A shaker platform of 1.2 kg, loaded, runs on three cranks with 1 mm throw at up to 1,200 rpm. Left alone it would shake the instrument along the bench. Each crank shaft therefore needs a balance weight opposite its throw, 4,500 a year in all.

Origin: the shaft's axis, at the top of its bearing housing. The shaft offers a seat of 13.97 mm diameter from z = 1 to z = 9. On the side of the throw the seat has a flat, 0.5 mm deep and 4 mm wide, centred at z = 5.

The weight turns between the bearing housing, which ends at z = 0, and a bearing cup that starts at z = 9.4. The motor's case comes to 35.7 mm from the axis.

About 1 N of shaking force may remain for the whole instrument. It is dry there, but not sealed from room air.

Each weight has to answer a third of the platform: 1,200 g x 1 mm / 3 = 400 g mm.

A half disc puts its mass far out on one side only. With 24 mm radius, a 12 mm hub radius and 6 mm thickness in steel it gives 2/3 x (24³ - 12³) x 6 x 0.00785 = 380 g mm. The three together leave 60 g mm, which is 0.00006 kg m x (126 rad/s)² = 0.95 N.

The thickness leaves 2 mm to the bearing housing and 1.4 mm to the cup above. The rim stays 11.7 mm clear of the motor.

A flat shape suits laser cutting from S235 plate. The bore is cut 1 mm small and finished to 14 mm for a close fit. An M3 set screw in the light side presses on the shaft's flat, so the heavy side points away from the throw. Zinc plating protects the steel.

The part in FreeCAD (millimetres):

```python
"""Counterweight. Its underside is z = 0 here, and sits at z = 2 from the brief's origin; the throw points to +x."""

import FreeCAD as App
import Part
from FreeCAD import Vector

PLATE_T = 6  # the weight's thickness
HUB_D = 14
WEIGHT_R = 24
WEIGHT_HUB = 12

X = Vector(1, 0, 0)
Z = Vector(0, 0, 1)


def grub_hole(z, length):
    """An M3 thread along +x for a set screw."""
    return Part.makeCylinder(1.5, length, Vector(0, 0, z), X)


# half a disc on the -x side, half a hub on the +x side
disc = Part.makeCylinder(WEIGHT_R, PLATE_T, Vector(), Z, 180).rotated(Vector(), Z, 90)
hub = Part.makeCylinder(WEIGHT_HUB, PLATE_T, Vector(), Z, 180).rotated(Vector(), Z, -90)
weight = disc.fuse(hub).removeSplitter()

# the upright edges at the ends of the two flats
corners = [
    e for e in weight.Edges
    if abs(e.CenterOfMass.x) < 0.01 and e.BoundBox.ZLength > PLATE_T / 2
]
weight = weight.makeFillet(2, corners)

weight = weight.cut(Part.makeCylinder(HUB_D / 2, PLATE_T))
# runs 1 mm past the hub for a clean exit
weight = weight.cut(grub_hole(PLATE_T / 2, WEIGHT_HUB + 1))

result = weight
Part.show(result)
```
